Two driven wheels throw grinding dust up into a carriage body that also holds mains wiring. Shut them off from it. All sizes count from the middle of the wheels' axle, z up.

Wheels: 78 across, x ±64 to 86. Between them stands a gear case. Its lid's top is at z 43.8, ±50 wide, y -41 to 72, held by M4 screws at (±30, -36) and (±45, 66.5) that can clamp your part too. On the lid are a 34 mm boss at (0, 42), 8.5 high, and a sensor with a 13 mm nut at (-20, 24). The case's ears, ±65 wide, fill y 57 to 72 up to z 40.

The floor is at z -5. Its side flanges stand at ±96.5 inside and end at z 25; above them the hood's walls are at ±98.5. A panel foot ends at y -45.5. The cover needs an M4 earth stud at (78, 48). 300 a year, indoors.

The lid is already a flat seat above the wheels, so the cover lies on it and shares its four screws. It is a folded channel of 1 mm galvanised sheet: a top and two walls, laser cut and bent. The zinc needs no paint.

The top runs 4.8 mm over the wheels. The walls stand at y -45 and 71.5 and end 0.3 mm above the floor, so the screws pull the cover onto the lid and not onto the floor.

The sides are stepped: 96.2 mm from the centre between the floor's flanges, 98 above them, which leaves narrow gaps at both widths. In the middle of the rear wall the case's ears do the closing, so the sheet is cut away there with 1 mm to spare at each side and 0.5 mm above. A notch 76 mm wide, open to the rear, clears the boss and the sensor's nut. The earth stud is pressed into the top.

The model, in OpenSCAD:

```openscad
// Wheel cover.

$fn = 96;
eps = 0.01;

CLEAR_M4 = 4.5;
RAIL_LEG = 20;
RAIL_WALL = 3;
RIDGE = (RAIL_LEG + RAIL_WALL) / sqrt(2);
DECK = RIDGE + 28;
BODY_W = 200;
SHEET = 1.5;
BASE_T = 2;
BASE_H = 32;
SHEET_GAP = 0.3;
INSIDE_X = BODY_W / 2 - SHEET;
DRIVE_EARTH_AT = [78, 48];
WELL_T = 1;  // thickness of the cover's sheet
TREAD_D = 70;
AXLE_Z = RIDGE + TREAD_D / 2;
FLOOR_Z = DECK + BASE_T - AXLE_Z;
CASE_REAR = 72;
CASE_TOP = 40;
EAR_X = 65;
FRONT_COLUMNS = [for (x = [-30, 30]) [x, -36]];
LID_SCREWS = concat(FRONT_COLUMNS, [for (x = [-45, 45]) [x, 66.5]]);
LID_X = 50;
LID_T = 3;
LID_PAD = [7, 0.8];
LID_Z = CASE_TOP + LID_PAD[1];
WELL_Y = [-45, CASE_REAR - 0.5];  // the wheel cover's walls
WELL_NOTCH = [38, 10];  // its notch round the lid's boss: half width, front

front = WELL_Y[0];
rear = WELL_Y[1];
under = LID_Z + LID_T;
half = INSIDE_X - 0.5;
inner = INSIDE_X - BASE_T - SHEET_GAP;
foot = FLOOR_Z + SHEET_GAP;
top = under + WELL_T;
step = FLOOR_Z - BASE_T + BASE_H + 0.5;

module span(x0, x1, y0, y1, radius) {
    translate([x0 + radius, y0 + radius])
        offset(r = radius)
            square([x1 - x0 - 2 * radius, y1 - y0 - 2 * radius]);
}

module block(xs, ys, zs) {
    translate([xs[0], ys[0], zs[0]])
        cube([xs[1] - xs[0], ys[1] - ys[0], zs[1] - zs[0]]);
}

// A rectangle whose upper corners are round.
module arch(y0, y1, z0, z1, radius) {
    hull() {
        translate([y0, z0])
            square([y1 - y0, 1]);
        for (y = [y0 + radius, y1 - radius])
            translate([y, z1 - radius])
                circle(r = radius);
    }
}

// The section of the bent sheet; inner radius WELL_T.
module bent() {
    difference() {
        arch(front, rear, foot, top, 2 * WELL_T);
        arch(front + WELL_T, rear - WELL_T, foot - eps, under, WELL_T);
    }
}

module flange_clearance() {
    rotate([90, 0, 0])
        linear_extrude(4 * rear, center = true)
            polygon([
                [inner - BASE_T - eps, foot - eps],
                [half + eps, foot - eps],
                [half + eps, step],
                [inner, step],
                [inner, foot + BASE_T]
            ]);
}

module cover() {
    difference() {
        union() {
            difference() {
                rotate([90, 0, 90])
                    linear_extrude(2 * half, center = true)
                        bent();

                // the walls clear the base's flanges
                flange_clearance();
                mirror([1, 0, 0])
                    flange_clearance();

                // the case's ears close the rear wall
                block([-EAR_X - 1, EAR_X + 1], [0, rear + eps], [foot - eps, CASE_TOP + 0.5]);
                block([-LID_X - 1, LID_X + 1], [rear - 3 * WELL_T, rear + eps], [CASE_TOP, top + eps]);
            }
            block([-LID_X + 0.5, LID_X - 0.5], [0, rear], [under, top]);
        }

        translate([0, 0, under - eps])
            linear_extrude(WELL_T + 2 * eps) {
                span(-WELL_NOTCH[0], WELL_NOTCH[0], WELL_NOTCH[1], rear + 10, 5);
                for (p = LID_SCREWS)
                    translate(p)
                        circle(d = CLEAR_M4);
                translate(DRIVE_EARTH_AT)
                    circle(d = 4);
            }
    }
}

cover();
```
